This is the forearm's main member on a robot arm; 60 a year. x runs along it, zero over the elbow; angles are from the top.

Front: a wrist casing slides in, spigot 152.8 mm, 46 long, its 160 mm lip meeting the end at x 397. Six M5 countersunk screws hold it, at x 365 and 385, at 55°, −55° and 180°. Rear: a cap with a spigot of the same diameter, 21 mm long, and an O-ring, its lip at x −217, three M5 at x −202, at 30°, 90° and 150° on the +y side.

A 280 mm saddle is welded underneath at x 0, lance lugs on top at x −107 and 292, and a socket boss on the +y side, with M20 x 1.5 threads at x ±20 running through into the wall. Inside, a motor's flange reaches 75 mm from the axis. Elbow torque peaks at 1,020 N·m. Damp air may condense inside.

The motor inside sets the size: it reaches 75 mm, and drawn tube of 160 x 4 mm has a bore radius of 76. It is a stock section in weldable S235 and needs only sawing to 614 mm.

Strength is not in question. The whole 1,020 N·m on the plain section's 74.6 cm³ gives 14 MPa, and on the thinner bored ends about 15 before the holes.

Welding the saddle and lugs pulls the tube out of round, so both end seats are bored to 153 mm afterwards. That takes 0.5 mm off the wall and leaves 3.5. The front seat is 50 mm long, for the casing's whole spigot. The rear one is 23 mm long, with a 1 mm lead-in that saves the O-ring.

The M5 holes are countersunk, so the heads lie in the wall. The sockets' threads are cut through boss and wall together. A 3 mm hole at the bottom, near the cap, lets condensation out.

The part in build123d (millimetres):

```python
"""Tube."""

import math
from typing import NamedTuple
from build123d import *

class Holes(NamedTuple):
    """A pattern of holes, drilled into the face `plane`."""
    plane: Plane
    points: list
    d: float
    depth: float
    kind: str = "through"  # through, blind, reamed, tapped or tapped through
    sink: float = 0  # diameter of a countersink
    recess: tuple = ()  # diameter and depth of a counterbore
    fine: float = 0  # pitch of a fine thread


PITCH = {2: 0.4, 3: 0.5, 4: 0.7, 5: 0.8, 6: 1, 8: 1.25, 10: 1.5, 12: 1.75}  # ISO coarse
CLEAR = {3: 3.4, 4: 4.5, 5: 5.5, 6: 6.6, 8: 9, 10: 11, 12: 13.5}
LEAD_IN = 1
BELOW = (Align.CENTER, Align.CENTER, Align.MAX)
WAYS = {"+X": (1, 0, 0), "-X": (-1, 0, 0), "+Y": (0, 1, 0), "-Y": (0, -1, 0), "+Z": (0, 0, 1), "-Z": (0, 0, -1)}


def facing(way, at, centre=(0, 0, 0)):
    """The plane that looks along `way` at that coordinate. Its x is X, or Y if it looks along X."""
    origin = [at if axis == way[1] else value for axis, value in zip("XYZ", centre)]
    return Plane(origin, x_dir=(0, 1, 0) if way[1] == "X" else (1, 0, 0), z_dir=WAYS[way])


def pitch_of(holes):
    return holes.fine or PITCH[holes.d]


def drill(*patterns):
    for holes in patterns:
        with Locations(*[holes.plane.location * Pos(x, y) for x, y in holes.points]):
            Cylinder(holes.d / 2, holes.depth, align=BELOW, mode=Mode.SUBTRACT)
            if holes.kind == "tapped":  # the drill goes three pitches past the thread
                Cylinder(round(holes.d - pitch_of(holes), 1) / 2, holes.depth + 3 * pitch_of(holes), align=BELOW, mode=Mode.SUBTRACT)
            if holes.recess:
                Cylinder(holes.recess[0] / 2, holes.recess[1], align=BELOW, mode=Mode.SUBTRACT)
            if holes.sink:
                Cone(holes.d / 2, holes.sink / 2, (holes.sink - holes.d) / 2, align=BELOW, mode=Mode.SUBTRACT)


def chamfered(profile):
    """The corners of a turned profile, (r, z); a third number is a chamfer on that corner."""
    points = []
    for before, corner, after in zip([profile[-1], *profile], profile, [*profile[1:], profile[0]]):
        for other in (before, after) if len(corner) == 3 else ():
            share = corner[2] / math.dist(corner[:2], other[:2])
            points.append(tuple(a + (b - a) * share for a, b in zip(corner[:2], other)))
        if len(corner) == 2:
            points.append(corner)
    return points


def outline(plane, points, radius=0):
    """A polygon on a plane, with rounded corners."""
    turn = sum(a[0] * b[1] - a[1] * b[0] for a, b in zip(points, [*points[1:], points[0]]))
    with BuildSketch(plane) as sketch:
        Polygon(*(points if turn > 0 else points[::-1]), align=None)
        if radius:
            fillet(sketch.vertices(), radius)
    return sketch.sketch


def spin(profile, plane=Plane.XY, mode=Mode.ADD):
    """Revolves a profile about the normal of a plane."""
    section = Plane(plane.origin, x_dir=plane.x_dir, z_dir=-plane.y_dir)
    revolve(outline(section, chamfered(profile)), Axis(plane.origin, plane.z_dir), mode=mode)


TUBE_REAR, TUBE_MOUTH = -220, 400  # along the tube, from the elbow
GLAND_THREAD, GLAND_PITCH = 20, 1.5
TUBE_D, TUBE_WALL, CAP_THICK, CASING_LIP = 160, 4, 3, 3  # drawn precision tube to EN 10305; both seats are bored after welding
TUBE_START, TUBE_END = TUBE_REAR + CAP_THICK, TUBE_MOUTH - CASING_LIP
CASING_SCREW_ROWS, CASING_SCREW_ANGLES = (365, 385), (55, -55, 180)  # from the top
TUBE_SOCKET_ROW, TUBE_SEAT_D, TUBE_SEAT_LENGTH = (-20, 20), 153, 50
CAP_LENGTH = 24
CAP_SCREW_Z, CAP_SCREW_ANGLES = 18, (-30, -90, -150)
TUBE_PROFILE = [(TUBE_D / 2, TUBE_START), (TUBE_D / 2, TUBE_END), (TUBE_SEAT_D / 2, TUBE_END, 0.5), (TUBE_SEAT_D / 2, TUBE_END - TUBE_SEAT_LENGTH),
                (TUBE_D / 2 - TUBE_WALL, TUBE_END - TUBE_SEAT_LENGTH), (TUBE_D / 2 - TUBE_WALL, TUBE_REAR + CAP_LENGTH + 2), (TUBE_SEAT_D / 2, TUBE_REAR + CAP_LENGTH + 2),
                (TUBE_SEAT_D / 2, TUBE_START, LEAD_IN)]


def radial(angle, r):
    """The plane that touches a cylinder about X, so many degrees from its top."""
    return Plane(Rot(angle, 0, 0) * Pos(0, 0, r))


TUBE_SCREW_HOLES = [Holes(radial(angle, TUBE_D / 2), [(x, 0) for x in CASING_SCREW_ROWS], CLEAR[5], TUBE_WALL + 1, sink=11.3) for angle in CASING_SCREW_ANGLES]
CAP_SCREW_HOLES = [Holes(radial(angle, TUBE_D / 2), [(TUBE_REAR + CAP_SCREW_Z, 0)], CLEAR[5], TUBE_WALL + 1, sink=11.3) for angle in CAP_SCREW_ANGLES]
TUBE_HOLES = [*TUBE_SCREW_HOLES, *CAP_SCREW_HOLES,
              Holes(facing("+Y", TUBE_D / 2), [(x, 0) for x in TUBE_SOCKET_ROW], GLAND_THREAD, TUBE_WALL + 1, "tapped through", fine=GLAND_PITCH),  # in one with their boss
              Holes(facing("-Z", -TUBE_D / 2), [(TUBE_REAR + CAP_LENGTH + 10, 0)], 3, TUBE_WALL + 1)]  # the last lets condensation out

with BuildPart() as tube:
    spin(TUBE_PROFILE, facing("+X", 0))
    drill(*TUBE_HOLES)

result = tube.part
```
